Two battery packs ride on the deck of a spraying drone, over an opening 160 mm across (x) and 216 mm long (y). Design the tray that bridges it; 120 a year, light and cheap.

Datum: centre of the opening.
- Packs: 206 (x) × 91 × 68 mm, 2.65 kg each, side by side with 1 mm between them.
- They lie on rubber mats 24 mm wide and 176 mm long, centred at x ±80 and bonded to the tray.
- Two straps, 20 mm wide, go round packs and tray at x ±50.
- M4 screws at (±113, ±45) clamp the tray to the deck.
- Keep clear of a mast's foot at (130, 0), 18 mm in x and 33 mm in y, a 24 mm grommet at (136, −32) and sockets beyond x = −128. In y there is room to ±125.
- The main fuse, 22 × 66 mm, sits below the deck at (−106, 0) and is changed through an opening of its own, 26 × 70 mm.

The mats sit over the edges of the opening, so the packs' 52 N goes almost straight into the deck and the tray hardly bends. A flat plate of 3 mm phenolic laminate is enough, routed from sheet in one setting. It is also an insulator under the batteries.

The tray is 242 × 216 mm. Its sides reach x ±121 around the M4 holes, which gives 8 mm from hole centre to edge and 4 mm to the grommet. In the middle it draws in to ±106, so the mast stands free. On the other side it still covers about half of the fuse's opening, so the packs and then the tray, with its four screws, must come off before the fuse can be changed. That must change: the first corner in `BATTERY_TRAY` should be (93, 35, 6) instead of (106, 26, 6). The waist then clears the fuse's opening, the mats, which end at x ±92, still lie wholly on the tray, and the M4 holes keep 9 mm to the new edge. The tray can then stay on when the fuse is changed; the packs still come off.

Four slots, 28 × 5 mm, sit at (±50, ±93.5), just outside the packs. The straps drop beside the packs and pass under the tray through the deck's opening.

Six windows of 22 × 60 mm between the mats take out about 30 g where nothing bears.

The model, in FreeCAD:

```python
"""Battery tray."""

import math

import FreeCAD as App
import Part
from FreeCAD import Vector

PLATE = 3
CLEAR = {3: 3.4, 4: 4.5, 6: 6.6}
LONG_SPACER = (113, 45)  # the M4 screws that clamp the tray
BATTERY_TRAY = [(106, 26, 6), (121, 36, 6), (121, 55, 6), (100, 108, 10)]
BATTERY = (206, 91, 68)
STRAP_X = 50
STRAP_W = 20


def corners(x, y):
    return [(x, y), (-x, y), (-x, -y), (x, -y)]


LONG_HOLES = corners(*LONG_SPACER)
BATTERY_TRAY_DRILLING = {CLEAR[4]: LONG_HOLES}


def outline(points):
    """A closed outline through (x, y, corner radius)."""
    arcs = []
    for i, (x, y, radius) in enumerate(points):
        corner = Vector(x, y, 0)
        before = (Vector(*points[i - 1][:2], 0) - corner).normalize()
        after = (Vector(*points[(i + 1) % len(points)][:2], 0) - corner).normalize()
        half_angle = before.getAngle(after) / 2
        setback = radius / math.tan(half_angle)
        middle = (before + after).normalize() * (radius / math.sin(half_angle) - radius)
        arcs.append((corner + before * setback, corner + middle, corner + after * setback))

    edges = []
    for i, (start, middle, end) in enumerate(arcs):
        edges.append(Part.LineSegment(arcs[i - 1][2], start).toShape())
        edges.append(Part.Arc(start, middle, end).toShape())
    return Part.Face(Part.Wire(edges))


def slot(length, width):
    r = width / 2
    x = length / 2 - r
    return Part.Face(Part.Wire([
        Part.LineSegment(Vector(-x, -r, 0), Vector(x, -r, 0)).toShape(),
        Part.Arc(Vector(x, -r, 0), Vector(x + r, 0, 0), Vector(x, r, 0)).toShape(),
        Part.LineSegment(Vector(x, r, 0), Vector(-x, r, 0)).toShape(),
        Part.Arc(Vector(-x, r, 0), Vector(-x - r, 0, 0), Vector(-x, -r, 0)).toShape(),
    ]))


def both_sides(half):
    return [*half, *[(-x, *rest) for x, *rest in half[::-1]]]


def all_round(quarter):
    return both_sides([(x, -y, *rest) for x, y, *rest in quarter[::-1]] + list(quarter))


def drilled(plate, pattern, thickness):
    holes = [
        Part.makeCylinder(diameter / 2, thickness + 2, Vector(x, y, -1))
        for diameter, points in pattern.items()
        for x, y in points
    ]
    return plate.cut(holes)


def battery_tray_shape():
    strap_slot = slot(STRAP_W + 8, 5)
    window = outline([(x, y, 8) for x, y in corners(22 / 2, 60 / 2)])
    openings = [
        strap_slot.translated(Vector(x, y, 0))
        for x, y in corners(STRAP_X, BATTERY[1] + 2.5)
    ]
    openings += [
        window.translated(Vector(x, y, 0))
        for x in (-50, 0, 50)
        for y in (-46, 46)
    ]
    return outline(all_round(BATTERY_TRAY)).cut(openings)


shape = battery_tray_shape()
thickness = PLATE
pattern = BATTERY_TRAY_DRILLING

part = shape.extrude(Vector(0, 0, thickness))
result = drilled(part, pattern, thickness)
Part.show(result)
```
